Six of these make the three parallelogram fingers of a gripper, two side by side in each, so we need 600 a year. One design must serve both the driven and the guiding place.

From the lower pivot along the bar: a drive link joins at 22 mm, the fingertip at 70 mm. The lower pivot and the fingertip offer tongues 5 mm thick; the link is also 5 mm thick, with an eye of 6 mm radius. All pins are shoulder screws, 4 e9 × 10, whose nuts seat on the shoulder.

The bars lean up to 26°, and their centre lines then close to 14.8 mm. At that lean each tongue reaches 10.4 mm along the bar from its pin. Below the lower pivot a shoulder lies 7.5 mm away; above the upper one, 7 mm.

Worst load on a driven bar: 8.6 N m of bending at the link pin, with 650 N of tension. Coolant mist; light weight.

All the mating pieces are 5 mm tongues, so the bar has a fork at each end. It is milled from 6061-T6, holes with the outline and both forks on edge, then anodised.

The width is 13 mm, which leaves 1.8 mm between neighbours at full lean. The ends are round at 6.5 mm radius and clear the shoulders by 1 mm below and 0.5 mm above. At 9.9 mm thick, the bar stays free when a nut is tight on the 10 mm shoulder.

The lower slot runs to 32.5 mm, past the link's eye. The upper one starts at 54.5 mm, so it is at full width where the leaning tongue reaches 10.4 mm down. About 22 mm of solid bar joins the cheeks between them. There is a fourth hole at 47 mm.

At the link pin, two cheeks of 2.35 mm with a 4 mm hole have a section modulus of about 128 mm³. Bending gives 67 MPa and tension 15 MPa, far below yield.

The model, in OpenSCAD:

```openscad
// Long bar.

$fn = 96;

BAR_LENGTH = 70;
BAR_DRIVE_AT = 22;
BAR_SPARE_AT = 47;
PIVOT_D = 4;
PIN_L = 10;
FORK_GAP = 5.2;
END_PLAY = 0.1;
BREAK = 0.3;
FORK_LEAD = [0.4, 1];
BAR_W = 13;
LOWER_FORK_END = 32.5;
UPPER_FORK_END = 54.5;
FORK_T = PIN_L - END_PLAY;
BAR_HOLES = [0, BAR_DRIVE_AT, BAR_SPARE_AT, BAR_LENGTH];
eps = 0.01;

// The flare at a fork's mouth, across the slot; the fork opens along X, this way.
module fork_lead(mouth, way) {
    flare = FORK_LEAD[0];
    length = FORK_LEAD[1];
    inner = mouth - way * length;
    outer = mouth + way * length;
    polygon([
        [inner, -way * FORK_GAP / 2],
        [outer, -way * (FORK_GAP / 2 + 2 * flare)],
        [outer, way * (FORK_GAP / 2 + 2 * flare)],
        [inner, way * FORK_GAP / 2]
    ]);
}

module slot_overall(length, width) {
    hull()
        for (side = [-1, 1])
            translate([side * (length - width) / 2, 0])
                circle(d = width);
}

module bar_blank() {
    hull()
        for (x = [0, BAR_LENGTH])
            translate([x, 0, 0]) {
                cylinder(h = FORK_T, r = BAR_W / 2 - BREAK, center = true);
                cylinder(h = FORK_T - 2 * BREAK, r = BAR_W / 2, center = true);
            }
}

// A pivot hole with both of its rims chamfered.
module pivot_hole() {
    r = PIVOT_D / 2;
    top = FORK_T / 2;
    rotate_extrude()
        polygon([
            [0, -top - eps],
            [r + BREAK + eps, -top - eps],
            [r, -top + BREAK],
            [r, top - BREAK],
            [r + BREAK + eps, top + eps],
            [0, top + eps]
        ]);
}

module forks() {
    rotate([90, 0, 0])
        linear_extrude(height = 2 * BAR_W, center = true) {
            for (x = [LOWER_FORK_END - BAR_LENGTH / 2, UPPER_FORK_END + BAR_LENGTH / 2])
                translate([x, 0])
                    slot_overall(BAR_LENGTH, FORK_GAP);
            fork_lead(-BAR_W / 2, -1);
            fork_lead(BAR_LENGTH + BAR_W / 2, 1);
        }
}

difference() {
    bar_blank();
    for (x = BAR_HOLES)
        translate([x, 0, 0])
            pivot_hole();
    forks();
}
```
